- Carries the fixed pivot of a robot's idler arm on a turning collar, in vacuum. 300 a year.
- Datum: collar top, z = 0; collar axis, x = y = 0. The collar is 145 across.
- Pivot at (41.35, 15.05): a pin 14.97 across stands 3 deep in the plate, held by an M4 screw into the collar. The bearing's inner ring, 15 to 17.9 across, rests at z = 7; its outer ring and the arm must turn free.
- Arms sweep at z = 7 round the pivot, wherever the bracket below does not stand.
- A bracket stands on the plate and holds the pin's top. Its M3 screws pass to the collar at (31.85, -21.3) and (50.85, -21.3); its M4 screws end in the plate at (33.35, -13) and (49.35, -13).
- 4 mm pins in the collar at (41.35, -21.3) and (53, 24). Collar threads M3 at (30, -31.5), (50, -31.5) and (53, -1).
- Tilting moment at the pivot: 2 N m.

The plate has to set the pivot's place and height, so it is milled from 6061 with its holes and pin seat cut in one setting. It measures 36 × 66, enough to take in every screw and both pins, and stays inside the collar's edge.

Thickness follows from the arms: 6.5 leaves 0.5 under their sweep. Only a boss 17.5 across rises to 7. It touches the bearing's inner ring and nothing else, so the arm turns free. The 15 mm seat in the boss is 3.5 deep, so the pin's end never bottoms and the screw's pull goes through the bearing ring.

One 4 mm pin fits a round hole of 4.02 and fixes the position. The other fits a slot with 0.4 of travel toward the first, so it sets only the angle and spacing errors do not jam it.

Three countersunk M3 screws hold the plate and stay below the arms.

The part in build123d (millimetres):

```python
"""Base plate."""

import math
from build123d import *

def polar(r, angle, centre=(0, 0)):
    return (centre[0] + r * math.cos(math.radians(angle)), centre[1] + r * math.sin(math.radians(angle)))


SPACING = 44
EASY = 0.02
DOWEL_PLAY = 0.4                        # along the slot of a dowel that only clocks its part
GAP = 0.5                               # between links that pass each other
CLEAR = {2.5: 2.9, 3: 3.4, 4: 4.5, 5: 5.5, 6: 6.6}
FLAT_HEAD = 2.24
B6802 = (15, 24, 5)
BRACKET_SKEW = 20                       # of the pivot line from the idler bracket's front face
IDLER = polar(SPACING, BRACKET_SKEW)
BASE_X, BASE_Y, BASE_T = (22, 58), (-37, 29), 6.5
LONG_SCREWS = [(IDLER[0] + x, -21.3) for x in (-9.5, 9.5)]
BRACKET_SCREWS = [(IDLER[0] + x, -13) for x in (-8, 8)]
BRACKET_DOWEL, BASE_DOWEL, BASE_SCREWS = (IDLER[0], -21.3), (53, 24), [(30, -31.5), (50, -31.5), (53, -1)]
PIN_SEAT = 3
Z_LOWER = BASE_T + GAP
SHOULDER_D = 17.5
BASE_SLOT_BEARING = math.degrees(math.atan2(BASE_DOWEL[1] - BRACKET_DOWEL[1], BASE_DOWEL[0] - BRACKET_DOWEL[0]))
DOWN, UP = (Align.CENTER, Align.CENTER, Align.MAX), (Align.CENTER, Align.CENTER, Align.MIN)
THROUGH = 70


def above(points, z):
    return Locations(*[(x, y, z) for x, y in points])


def hole(d, depth=THROUGH, lead=0):
    Cylinder(d / 2, depth, align=DOWN, mode=Mode.SUBTRACT)
    if lead:
        Cone(d / 2, d / 2 + lead, lead, align=DOWN, mode=Mode.SUBTRACT)


def countersunk(m, depth=THROUGH):
    hole(CLEAR[m], depth)
    Cone(CLEAR[m] / 2, FLAT_HEAD * m / 2, (FLAT_HEAD * m - CLEAR[m]) / 2, align=DOWN, mode=Mode.SUBTRACT)


def rounded(corners, r):
    with BuildSketch() as outline:
        Polygon(*corners, align=None)
        fillet(outline.vertices(), r)
    return outline.sketch


def slots(points, width, travel, bearing, top, depth):
    with BuildSketch(Plane.XY.offset(top)) as cut:
        with Locations(*points):
            SlotCenterToCenter(travel, width, rotation=bearing)
    extrude(cut.sketch, -depth, mode=Mode.SUBTRACT)


(x0, x1), (y0, y1) = BASE_X, BASE_Y
with BuildPart() as plate:
    extrude(rounded([(x0, y0), (x1, y0), (x1, y1), (x0, y1)], 1), BASE_T)
    with above([IDLER], 0):
        Cylinder(SHOULDER_D / 2, Z_LOWER, align=UP)
    with above([IDLER], Z_LOWER):
        hole(B6802[0], PIN_SEAT + GAP, 0.3)
        hole(CLEAR[4])
    with above(LONG_SCREWS, BASE_T):
        hole(CLEAR[3])
    with above(BRACKET_SCREWS, BASE_T):
        hole(4)
    with above([BRACKET_DOWEL], BASE_T):
        hole(4 + EASY)
    slots([BASE_DOWEL], 4 + EASY, DOWEL_PLAY, BASE_SLOT_BEARING, BASE_T, BASE_T)
    with above(BASE_SCREWS, BASE_T):
        countersunk(3)

result = plate.part
```
